Front half of the cover round a guide robot's column, between base and waist. Datum: floor, under the middle of the base; y runs backward.

- Support: four steel lugs with M4 clearance holes, front faces at y = -122, at x = ±86, z = 375 and 465; screws come from behind
- Back half: meets it at y = 15, where the outside is 182 mm from the middle at z = 320 and 154 at z = 550; neither edge may be pressed in past the other
- Below: a lidar looks out between z = 190 and 205 over the front 144 mm; from there the edge climbs to about 320 at the sides, and a fixed band of the base stands up to 10 mm higher inside it, 5.2 mm in from the outer surface
- Above: a band rests on the rim, at z = 475 in front and about 548 at the sides; its tongue hangs 3.5 mm inside the outer surface
- Loads: own weight, passing knocks
- Indoors, visible, wiped clean
- 1,000 a year

A large visible shell with four fixing points, needed 1,000 times a year, justifies a mould. I use painted ABS with a 3.2 mm wall and 1.5° of draft, drawn forward.

Four cored bosses reach back from the wall to the lugs at y = -122. Each has a 5 mm seat for an M4 insert, so no screw shows in front.

Left plain, the bosses would show as sink marks through the paint: their own walls are 3.0 to 3.5 mm thick at the foot, where 60% of the shell's wall, 1.9 mm, is usual, and the thickest spot there would be 4.5 mm, since the shell's wall slants by about 30° across them. So each core pin runs 1 mm into the wall, and a groove 1 mm deep and about 2 mm wide goes round each foot. That brings the spot down to 3.9 mm, against 3.6 mm under a boss of the usual thickness. A faint mark may remain, so the first shells must be painted and looked at before more are moulded.

The rim stops 0.45 mm short of the parting plane. The shell therefore seats on its lugs before it can touch the back half. Tongues 1.45 mm thick reach 3 mm past the rim, and rebates between them take the other half's tongues. Because the tongues change sides up the seam, each edge supports the other against a push.

The lower edge is level at 205 mm across the lidar's view, then climbs. The upper edge is cut to the band's line.

CAD program (CadQuery, mm):

```python
"""Skirt front."""

import math
import cadquery as cq

WALL = 3.2
DRAFT = 1.5
LEAN = math.tan(math.radians(DRAFT))
GLUE = 0.1
SEAM_GAP, LAP, LAP_PLAY = 0.9, 3, 0.15  # the halves of a shell lap each other by half a wall, and seat on their carriers before their rims meet
SKIRT_LAPS = {-1: [(165, 349, 80, 42), (165, 456, 80, 56)], 1: [(165, 392, 80, 40), (165, 513, 80, 54)]}
BASE_W = 508
BAND_LIP = 2.5
SKIRT_FOOT = [(-199, 205), (-170, 243), (-120, 283), (-50, 310), (40, 324), (230, 341)]
SKIRT_TOP = [(-200, 440), (-163, 480), (-120, 516), (-50, 543), (40, 553), (230, 564)]
SKIRT_Y, SKIRT_POWER = 15, 2.15  # widest line, where the halves part; fullness of the oval
SKIRT = [(150, 203, -221, 209), (600, 148, -144, 159)]
MEDIUM = 1.9
INSERT_D = 5
INSERT_L = 8
RELIEF_DEEP, RELIEF_W = 1, 2  # how far the room is sunk into the wall at the foot of a boss, and how far round it
SIDES = (1, -1)  # the robot's left, then its right
UPRIGHT_X = 60
UPRIGHT_W = 20
UPRIGHT_FACE = UPRIGHT_X + UPRIGHT_W / 2
CARRIER_FRONT = -122
CARRIER_PITCH = 90
CARRIER_REACH = 15
SKIRT_CARRIER_Z = 420
FRONT_SCREW_X = UPRIGHT_FACE + MEDIUM / 2 + CARRIER_REACH


def curve(table):
    """A smooth function through (x, value) points. It never overshoots."""
    xs = [x for x, _ in table]
    rates = [(b[1] - a[1]) / (b[0] - a[0]) for a, b in zip(table, table[1:])]
    slopes = [rates[0], *(2 * p * q / (p + q) if p * q > 0 else 0 for p, q in zip(rates, rates[1:])), rates[-1]]

    def at(x):
        k = min(max(sum(u <= x for u in xs) - 1, 0), len(xs) - 2)
        h = xs[k + 1] - xs[k]
        t = max(x - xs[k], 0) / h
        a, b, p, q = table[k][1], table[k + 1][1], slopes[k], slopes[k + 1]
        return (1 + 2 * t) * (1 - t) ** 2 * a + t * (1 - t) ** 2 * h * p + t * t * (3 - 2 * t) * b + t * t * (t - 1) * h * q

    return at


def oval(turn, power):
    """A point of the unit oval, across and along: power 2 is a circle, more is fuller."""
    s, c = math.sin(turn), math.cos(turn)
    r = (abs(s) ** power + abs(c) ** power) ** (-1 / power)
    return s * r, c * r


def half_oval(half, deep, power, count=30):
    """Points (across, deep) of half an oval that leans in from its parting, and runs one step past it."""
    return [((half - LEAN * deep * c) * s, deep * c) for s, c in (oval(math.pi * (k / count - 0.5), power) for k in range(-1, count + 2))]


def spline(points):
    return cq.Edge.makeSpline(points, parameters=list(range(len(points))))


def hull(grid):
    """The solid lofted through rows of points; each row is shut by a straight line."""
    wires = [cq.Wire.assembleEdges([spline(row), cq.Edge.makeLine(row[-1], row[0])]) for row in grid]
    return cq.Workplane(obj=cq.Solid.makeLoft(wires))


def inset(grid, depth):
    """The rows moved inward, square to their surface; the first and the last stay flat."""
    count, moved = len(grid[0]), []
    middle = sum((p for row in grid for p in row), cq.Vector()) * (1 / (len(grid) * count))
    for i, row in enumerate(grid):
        ways = []
        for j, p in enumerate(row):
            along = row[min(j + 1, count - 1)] - row[max(j - 1, 0)]
            way = along.cross(grid[min(i + 1, len(grid) - 1)][j] - grid[max(i - 1, 0)][j]).normalized()
            ways.append(way * math.copysign(depth, way.dot(middle - p)))
        if i in (0, len(grid) - 1):
            flat = (row[count // 3] - row[0]).cross(row[2 * count // 3] - row[0]).normalized()
            lift = sum(w.dot(flat) for w in ways) / count
            ways = [w + flat * (lift - w.dot(flat)) for w in ways]
        moved.append([p + w for p, w in zip(row, ways)])
    return moved


def beyond(side_view, way):
    """All that lies over (1) or under (-1) a side view."""
    height, (first, low), (last, high) = curve(side_view), side_view[0], side_view[-1]
    return (
        cq.Workplane("YZ")
        .spline([(y, height(y)) for y in (first + (last - first) * k / 40 for k in range(41))])
        .lineTo(BASE_W, high)
        .lineTo(BASE_W, high + way * BASE_W)
        .lineTo(-BASE_W, high + way * BASE_W)
        .lineTo(-BASE_W, low)
        .close()
        .extrude(BASE_W, both=True)
    )


def skirt_body(way, depth=0):
    """The front (-1) or back (1) half of the skirt, moved inward by a depth."""
    rows = [SKIRT[0], [(a + b) / 2 for a, b in zip(*SKIRT)], SKIRT[1]]
    grid = [
        [cq.Vector(x, SKIRT_Y + way * deep, z) for x, deep in half_oval(half, back - SKIRT_Y if way > 0 else SKIRT_Y - front, SKIRT_POWER)]
        for z, half, front, back in rows
    ]
    return hull(inset(grid, depth) if depth else grid)


def at_carrier_screws(profile):
    """The solids of a profile of (radius, height), turned about each carrier screw, with their height toward the front."""
    turned = cq.Workplane("XY").polyline([(r, -h) for r, h in profile]).close().revolve(360, (0, 0, 0), (0, 1, 0)).val()
    places = [(x * FRONT_SCREW_X, CARRIER_FRONT, SKIRT_CARRIER_Z + z * CARRIER_PITCH / 2) for z in (-1, 1) for x in SIDES]
    return cq.Workplane(obj=cq.Compound.makeCompound([turned.translate(cq.Vector(*place)) for place in places]))


def insert_bosses(length):
    """Cored bosses that grow toward the wall, with a straight seat for an M4 insert at their free ends."""
    seat, grow = INSERT_L + 0.5, length * math.tan(math.radians(0.7))
    return at_carrier_screws([(INSERT_D / 2, 0), (INSERT_D, 0), (INSERT_D + grow, length), (2.3 - grow, length), (2.3, seat), (INSERT_D / 2, seat)])


def lap_blocks(stretches, start, end, more=0):
    blocks = cq.Workplane("XZ", origin=(0, start, 0))
    for x, z, wide, high in stretches:
        blocks = blocks.pushPoints([(x, z), (-x, z)]).rect(wide + more, high + more)
    return blocks.extrude(start - end)


def boss_reliefs():
    """The room sunk into the wall inside and round the feet of the bosses, against sink marks. It narrows toward the front, for draft."""
    r, grow = INSERT_D + RELIEF_W, 60 * math.tan(math.radians(0.7))
    return at_carrier_screws([(0, 0), (r + grow, 0), (r, 60), (0, 60)]).intersect(skirt_body(-1, WALL - RELIEF_DEEP))


room = skirt_body(-1, WALL).union(boss_reliefs()).cut(insert_bosses(60))
foot, top = beyond(SKIRT_FOOT, -1), beyond([(y, z - BAND_LIP - GLUE) for y, z in SKIRT_TOP], 1)

# What the half shell loses at its seam: all past its rim but its own tongues, and the rebates for those of the other half.
# The tongues change sides, so that neither edge can be pressed in.
rim = SKIRT_Y - SEAM_GAP / 2
tongues = skirt_body(1, WALL / 2 + LAP_PLAY).intersect(lap_blocks(SKIRT_LAPS[-1], rim - 1, rim + LAP))
rebates = skirt_body(-1, WALL / 2).intersect(lap_blocks(SKIRT_LAPS[1], rim + 1, rim - LAP, 2 * SEAM_GAP))
past = cq.Workplane("XY").box(2 * BASE_W, BASE_W, 3 * BASE_W, centered=False).translate((-BASE_W, rim, 0)).cut(tongues)

result = skirt_body(-1).cut(room).cut(top).cut(foot).cut(past).cut(rebates)
```
